In an axial piston pump, a slanted thrust bearing rocks this plate by 11 degrees either way at up to 3,600 rpm. The plate pushes three pistons and does not spin with the shaft.

Use the face of the bearing's washer as datum. The washer is 65 mm outside with a 47 mm bore, and its balls run on a 27.5 mm radius. The drive hub's nose comes to within 2.5 mm behind the datum, inside that bore.

In front, the pistons' steel domes, of 20 mm radius, slide on the plate between 16.5 and 24.3 mm from its centre. Each pushes with up to 2.3 kN. Everything runs in oil. Stay within the washer's outside diameter.

Required: 20,000 a year.

Contact pressure decides the material. A 20 mm dome pressed on a flat with 2.3 kN makes a spot only 0.67 mm in radius, with a peak near 2,400 MPa. That calls for bearing steel: 100Cr6, hardened to 60 HRC and ground on its working face.

The plate is a disc 62 mm across and 5 mm thick. Behind it a spigot of 46.98 mm centres it in the washer's 47 mm bore. The spigot is 2 mm deep, which stays 0.5 mm off the hub's nose. It also makes the plate 7 mm thick where the domes press inside the washer's bore, with no support behind.

The domes always stay inside the ball circle, so their push cannot tip the plate off its bearing. A 26 mm hole runs through the middle, 3.5 mm clear of the innermost contact.

It is turned from bar with stock on both faces and round the spigot, then hardened and ground on all three. Hardening can change the spigot's diameter by more than its 0.02 mm of play in the washer. The front rim and the spigot's end are chamfered.

The model, in CadQuery:

```python
"""Wobble plate. z = 0 is its working face, with the pistons toward +z; the datum, the washer's face, lies at z = -5."""

import cadquery as cq

PLATE_T = 5
THRUST_HB = 47  # bore of the housing washer, clear of the shaft
PLATE = [(46, -PLATE_T - 2), (THRUST_HB - 0.02, -PLATE_T - 1.5), (THRUST_HB - 0.02, -PLATE_T), (62, -PLATE_T), (62, -0.5), (61, 0)]


def revolved(points):
    """A solid of revolution about z from (diameter, z) corners."""
    return (
        cq.Workplane("XZ")
        .polyline([(d / 2, z) for d, z in points])
        .close()
        .revolve(360, (0, 0), (0, 1))
    )


low, high = PLATE[0][1], PLATE[-1][1]
result = revolved([(0, low), *PLATE, (0, high)]).faces(">Z").workplane(origin=(0, 0, 0)).hole(26)
```
